- The arm's half of a plug-in coupling on a drone, drawn tight by a ring nut and parted by hand in rain.
- Datum: the front face of the body's socket, where the coupling seats; z points out to the arm.
- Socket: bore 36 mm, widening to 37 within 10 mm of the face, free for 40 mm of depth. From there the body's half of the connector, 30.6 mm across, stands up to z = -33.5. A tapered slot at the top takes a 5 mm pin at z = -6, up to radius 21.
- Ring nut: slides on from the arm's side; it pulls on a shoulder at z = 4, with a 41 mm opening and 45.5 mm of room inside.
- Arm: cast, 40 mm outside, with a 37 mm seat from z = 10 to 42 and four radial M3 screws at z = 26, 45° to each side of top and bottom.
- Connector: 30.9 mm across, from z = -33 to -21; its pins reach z = -39 and must be shielded. A 3.1 mm hole in its top at z = -27 takes the tip of an M3 set screw. Its leads, four of 3.6 mm and two of 2 mm, run through to the arm.
- Load: 60 N across the axis at z = 276, or 30 N there, 249 mm to one side.
- 400 a year.

Behind the flange, the worst section is where the part enters the arm: 60 N × 266 mm = 16 N·m. There I make it 36.8 mm outside and 33 inside, which gives 1,729 mm³ and 9 MPa. The 0.1 mm gap to the seat is for glue. M3 threads need more than that 1.9 mm wall, so a band 8 mm wide keeps a 30 mm bore at the screws.

It is turned from 6061 tube. The 35.92 mm pilot, the flange's face and the O-ring groove are cut in one chucking, so that the arm sits square and sealed; then it is anodised. Near the flange the pilot steps up to 36.92 to fit the socket's wider mouth.

The flange, 43 x 4 mm, gives the nut its shoulder. The nose runs 40 mm in, 1 mm past the contact pins, and so shields them when the arm is off. A radial set screw holds the connector, and sealant beds it all round: the key pin's hole goes through the wall on the wet side of the O-ring, so rain that creeps past the pin would else reach the contacts from behind. The 5 mm hole for the key pin takes it as a press fit.

The model, in OpenSCAD:

```openscad
// Spigot. z points out to the arm and x up; the brief's datum, the socket's front face, is at z = 14 here.

$fn = 96;

BOND = 0.1;  // glue gap
TUBE_D = 40;
STUB_END = 310;
SLEEVE_SCREW_ANGLES = [45, 135, 225, 315];
ARM_D = TUBE_D;
ARM_START = 334;
ARM_SEAT_D = 37;
ARM_SCREW_X = 350;
PILOT_D = 36;
PILOT_L = 40;
PILOT_PLAY = 0.08;  // H8/f7 once anodising has taken 0.02 of the play
LAND_D = 37;
LAND_FROM = 4.5;  // the wider mouth lets the O-ring pass the key slot uncut
SOCKET_FACE = 14;
FLANGE_D = 43;
FLANGE_T = 4;
SPIGOT_BORE = 30;
SPIGOT_TAIL = 30;
// behind the flange's face the bore is wider, but for a band that holds the screws' threads
SPIGOT_RECESS_D = 33;
SPIGOT_BAND = 8;
// the spigot shrouds its pins
INSERT_SEAT_D = 31;
INSERT_L = 12;
INSERT_RECESS = 7;
GROOVE_Z = -1;
GROOVE_W = 2.1;
GROOVE_D = 33.6;
KEY_D = 5;
KEY_Z = 8;
LEAD_IN = 0.5;
SPIGOT_NOSE = SOCKET_FACE - PILOT_L;
FLANGE_BACK = SOCKET_FACE + FLANGE_T;
SPIGOT_SHOULDER = ARM_START - STUB_END;
SPIGOT_END = SPIGOT_SHOULDER + SPIGOT_TAIL;
SPIGOT_SCREW_Z = ARM_SCREW_X - STUB_END;
PLUG_FACE = SPIGOT_NOSE + INSERT_RECESS;
PLUG_BACK = PLUG_FACE + INSERT_L;

SPIGOT_D = PILOT_D - PILOT_PLAY;
SPIGOT_LAND_D = LAND_D - PILOT_PLAY;
TAIL_D = ARM_SEAT_D - 2 * BOND;

// Outlines of (diameter, z)
SPIGOT_OUTSIDE = [
    [SPIGOT_D - 2, SPIGOT_NOSE],
    [SPIGOT_D, SPIGOT_NOSE + 2],
    [SPIGOT_D, GROOVE_Z - GROOVE_W / 2],
    [GROOVE_D, GROOVE_Z - GROOVE_W / 2],
    [GROOVE_D, GROOVE_Z + GROOVE_W / 2],
    [SPIGOT_D, GROOVE_Z + GROOVE_W / 2],
    [SPIGOT_D, LAND_FROM],
    [SPIGOT_LAND_D, LAND_FROM + LEAD_IN],
    [SPIGOT_LAND_D, SOCKET_FACE],
    [FLANGE_D, SOCKET_FACE],
    [FLANGE_D, FLANGE_BACK],
    [ARM_D, FLANGE_BACK],
    [ARM_D, SPIGOT_SHOULDER],
    [TAIL_D, SPIGOT_SHOULDER],
    [TAIL_D, SPIGOT_END - 1],
    [TAIL_D - 2, SPIGOT_END]
];
SPIGOT_BAND_FROM = SPIGOT_SCREW_Z - SPIGOT_BAND / 2;
SPIGOT_BAND_TO = SPIGOT_SCREW_Z + SPIGOT_BAND / 2;
SPIGOT_INSIDE = [
    [SPIGOT_RECESS_D + 2 * LEAD_IN, SPIGOT_END],
    [SPIGOT_RECESS_D, SPIGOT_END - LEAD_IN],
    [SPIGOT_RECESS_D, SPIGOT_BAND_TO],
    [SPIGOT_BORE, SPIGOT_BAND_TO],
    [SPIGOT_BORE, SPIGOT_BAND_FROM],
    [SPIGOT_RECESS_D, SPIGOT_BAND_FROM],
    [SPIGOT_RECESS_D, SOCKET_FACE],
    [SPIGOT_BORE, SOCKET_FACE],
    [SPIGOT_BORE, PLUG_BACK],
    [INSERT_SEAT_D, PLUG_BACK],
    [INSERT_SEAT_D, SPIGOT_NOSE + LEAD_IN],
    [INSERT_SEAT_D + 2 * LEAD_IN, SPIGOT_NOSE]
];

// Holes drilled inward from a cylinder of radius r about z.
module drills(z, r, angles, d, depth) {
    for (a = angles)
        rotate([0, 0, a])
            translate([r - depth, 0, z])
                rotate([0, 90, 0])
                    cylinder(d = d, h = depth + 1);
}

module sleeve(outside, inside) {
    rotate_extrude()
        polygon([for (p = concat(outside, inside)) [p[0] / 2, p[1]]]);
}

difference() {
    sleeve(SPIGOT_OUTSIDE, SPIGOT_INSIDE);
    drills(SPIGOT_SCREW_Z, TAIL_D / 2, SLEEVE_SCREW_ANGLES, 3, 6);
    drills(PLUG_FACE + INSERT_L / 2, SPIGOT_D / 2, [0], 3, 6);
    drills(KEY_Z, SPIGOT_LAND_D / 2, [0], KEY_D, 6);
}
```
